Please draw the sheet for a servo motor's stator core: twelve teeth, each wound with its own coil, round an eight-pole magnet rotor. We use 912,000 sheets a year.

From the axis outward: the rotor measures 76.8 mm over its largest ring. The winding needle needs a 3 mm lane into each slot. Each coil is 48 turns of 0.9 mm wire over a 0.5 mm slot lining. End insulators locate on each tooth's centre line with a 2.3 mm peg at 54.5 mm radius. The aluminium frame has a 118 mm bore, is shrunk on hot, and must still hold the core at 120 °C.

With warm magnets, each tooth carries about 14 µWb per millimetre of core length, at 100 Hz at rated speed and 200 Hz at top speed. The sheets are joined by laser seams along the outside, which must not stand proud.

The quantity calls for a progressive die, and at 100 to 200 Hz ordinary 0.5 mm M400-50A keeps iron loss reasonable.

Flux sets the widths. A 10 mm tooth works at 14 / 10 = 1.4 T. The yoke between two teeth carries 1/√3 of a tooth's flux, so 5.3 mm there gives about 1.5 T. What remains is slot, from 40.5 mm radius out to 52 mm beside the teeth and 53.8 mm in its middle, with 1 mm corners that a lining can follow.

The bore is 78 mm, which leaves 0.6 mm round the rotor. The slot mouth is the needle's 3 mm.

The outside is 118.2 mm. Aluminium outgrows steel by 0.13 mm on this diameter between 20 and 120 °C, so 0.07 mm of grip is left. Peg holes and the four weld notches lie on tooth centre lines, where the flux parts to both sides and the yoke can spare the metal.

CAD program (build123d, mm):

```python
"""Stator lamination."""

from math import cos, radians, tan
from build123d import *

STATOR_FIT = 0.2  # shrink fit in an H7 bore: the aluminium frame grips to 170 C, and to 125 C at the loosest
STATOR_D = 118
TEETH = 12
BORE_D = 78
SHEET_T = 0.5
TOOTH_W, SLOT_R0, SLOT_R1, SLOT_CORNER, SLOT_MOUTH = 10, 40.5, 52, 1, 3
PEG_R = 54.5
PEG_D = 2.5
NOTCHES, NOTCH_W, NOTCH_DEPTH = 4, 4, 1.5  # for the welds
TOOTH_STEP = 360 / TEETH


def outline(points, plane=Plane.XY):
    """A closed polygon; a third number rounds that corner."""
    with BuildSketch(plane) as sketch:
        Polygon(*[p[:2] for p in points], align=None)
        for x, y, radius in (p for p in points if len(p) == 3):
            fillet(sketch.vertices().sort_by_distance((x, y, 0))[0], radius)
    return sketch.sketch


def slot_half_width(radius, inset=0):
    return radius * tan(radians(TOOTH_STEP / 2)) - (TOOTH_W / 2 + inset) / cos(radians(TOOTH_STEP / 2))


def slot(inset=0):
    """A winding slot about +x, its bottom square to each tooth; or what a lining of that thickness leaves of it."""
    near, far, corner = SLOT_R0 + inset, SLOT_R1 - inset, SLOT_CORNER - inset
    top, root = slot_half_width(near, inset), Vector(far, TOOTH_W / 2 + inset).rotate(Axis.Z, -TOOTH_STEP / 2)
    return outline([(near, -top, corner), (root.X, root.Y, corner), (far / cos(radians(TOOTH_STEP / 2)), 0, corner), (root.X, -root.Y, corner), (near, top, corner)])


with BuildPart() as lamination:
    with BuildSketch():
        Circle((STATOR_D + STATOR_FIT) / 2)
        Circle(BORE_D / 2, mode=Mode.SUBTRACT)
        with PolarLocations(0, TEETH, TOOTH_STEP / 2):
            add(slot(), mode=Mode.SUBTRACT)
        with PolarLocations(SLOT_R0, TEETH, TOOTH_STEP / 2):
            Rectangle(2 * SLOT_MOUTH, SLOT_MOUTH, mode=Mode.SUBTRACT)
        with PolarLocations(PEG_R, TEETH):
            Circle(PEG_D / 2, mode=Mode.SUBTRACT)
        with PolarLocations(STATOR_D / 2, NOTCHES):
            RectangleRounded(2 * NOTCH_DEPTH, NOTCH_W, 0.3, mode=Mode.SUBTRACT)
    extrude(amount=SHEET_T)

result = lamination.part
```
